An upward-looking camera sits in a bowl and sees its surroundings in a mirror held above it by a clear tube. This part joins bowl and tube. Heights are from the bowl's top face.

- Bowl: 78 mm bore, 106 mm outside diameter, three M3 threads on a 91 mm circle.
- Tube: 56 mm outside, 50 mm inside, with its foot at height 48 mm. It must stand upright and central.
- Lens: 14 mm across, reaching height 13 mm. Its view widens to 50 mm across at height 113 mm.
- Stray reflections near the lens spoil the picture.
- A side knock of 20 N can strike the mirror at height 126 mm.
- The bowl must stay accessible for setting the camera.
- Indoor use; one a year.

Tube, lens and bowl share one axis, so the part is turned from 6061-T6 bar, from both ends. A spigot 77.8 mm across and 2 mm deep centres it in the bowl. At the top a seat of 56.6 mm, 6 mm deep, takes the tube with 0.3 mm all round for glue. The throat below is 50 mm wide, which gives the tube a ledge and stays well clear of the lens's view.

The brim is 109 mm across and just covers the bowl. Its flat land, 13 mm thick, takes three countersunk M3 screws from above, so the bell lifts off for work on the camera. A 20 N knock gives 20 × 0.126 = 2.5 N m. Over 68 mm, from one screw to the line of the other two, that is 37 N.

Above the land the outside sweeps in to a 60 mm neck, so less metal stands high up. The part is painted black to keep reflections from the lens.

The part in FreeCAD (millimetres):

```python
"""Camera bell. The flared hood that carries the clear tube, with a round shoulder below its neck."""

import math
import FreeCAD as App
import Part
from FreeCAD import Vector

CLEAR = {2.5: 2.9, 3: 3.4, 4: 4.5, 5: 5.5, 10: 11}  # ISO 273, medium


def polar(r, angle, about=(0, 0)):
    return about[0] + r * math.cos(math.radians(angle)), about[1] + r * math.sin(math.radians(angle))


def ring(d, count, start=0):
    return [polar(d / 2, start + k * 360 / count) for k in range(count)]


BOWL_BORE = 78
BELL_H = 54
BELL_LAND = 13
BELL_THROAT = (25, 20)
BELL_DRUM, BELL_NECK = (33.5, 31), (30, 39)  # radius and height of both ends of its shoulder
BELL_SCREWS = ring(91, 3, 175)
TUBE_D = 56
TUBE_SEAT = 6
TUBE_GAP = 0.6


def polyline(*points):
    """Straight edges through (radius, z) points."""
    return Part.makePolygon([Vector(r, 0, z) for r, z in points]).Edges


def radius_arc(start, end, radius):
    """The short arc between two (radius, z) points, bulging left of its chord, or right if the radius is negative."""
    dr, dz = end[0] - start[0], end[1] - start[1]
    chord = math.hypot(dr, dz)
    sagitta = math.copysign(abs(radius) - math.sqrt(radius**2 - chord**2 / 4), radius)
    middle = Vector(
        (start[0] + end[0]) / 2 - dz / chord * sagitta,
        0,
        (start[1] + end[1]) / 2 + dr / chord * sagitta,
    )
    return Part.Arc(Vector(start[0], 0, start[1]), middle, Vector(end[0], 0, end[1])).toShape()


def round_body(edges):
    """Revolves a closed half section about the z axis."""
    body = Part.Face(Part.Wire(edges)).revolve(Vector(0, 0, 0), Vector(0, 0, 1), 360)
    if body.Volume < 0:
        body.reverse()
    return body


def countersunk(size, depth):
    """The hole of an ISO 10642 screw."""
    head = 2.24 * size + 0.1
    return round_body(polyline(
        (0, 0), (head / 2, 0), (CLEAR[size] / 2, (CLEAR[size] - head) / 2),
        (CLEAR[size] / 2, -depth), (0, -depth), (0, 0),
    ))


pilot, seat, floor = BOWL_BORE / 2 - 0.1, (TUBE_D + TUBE_GAP) / 2, BELL_H - TUBE_SEAT

# The shoulder leaves the drum upright
shoulder_w, shoulder_h = BELL_DRUM[0] - BELL_NECK[0], BELL_NECK[1] - BELL_DRUM[1]
shoulder_r = (shoulder_w**2 + shoulder_h**2) / (2 * shoulder_w)

profile = polyline(
    BELL_NECK, (BELL_NECK[0], BELL_H), (seat, BELL_H), (seat, floor), (BELL_THROAT[0], floor),
    BELL_THROAT, (35, 6), (35, -2), (pilot, -2), (pilot, 0), (52, 0),
)
profile.append(radius_arc((52, 0), (54.5, 5), -6.25))
profile += polyline((54.5, 5), (54.5, BELL_LAND - 5))
profile.append(radius_arc((54.5, BELL_LAND - 5), (49.5, BELL_LAND), -5))
profile += polyline((49.5, BELL_LAND), (42, BELL_LAND))
profile.append(radius_arc((42, BELL_LAND), (BELL_DRUM[0], 27), 16))
profile += polyline((BELL_DRUM[0], 27), BELL_DRUM)
profile.append(radius_arc(BELL_DRUM, BELL_NECK, -shoulder_r))

bell = round_body(profile)
screw = countersunk(3, BELL_LAND)
bell = bell.cut([screw.translated(Vector(x, y, BELL_LAND)) for x, y in BELL_SCREWS])

result = bell.removeSplitter()
Part.show(result)
```
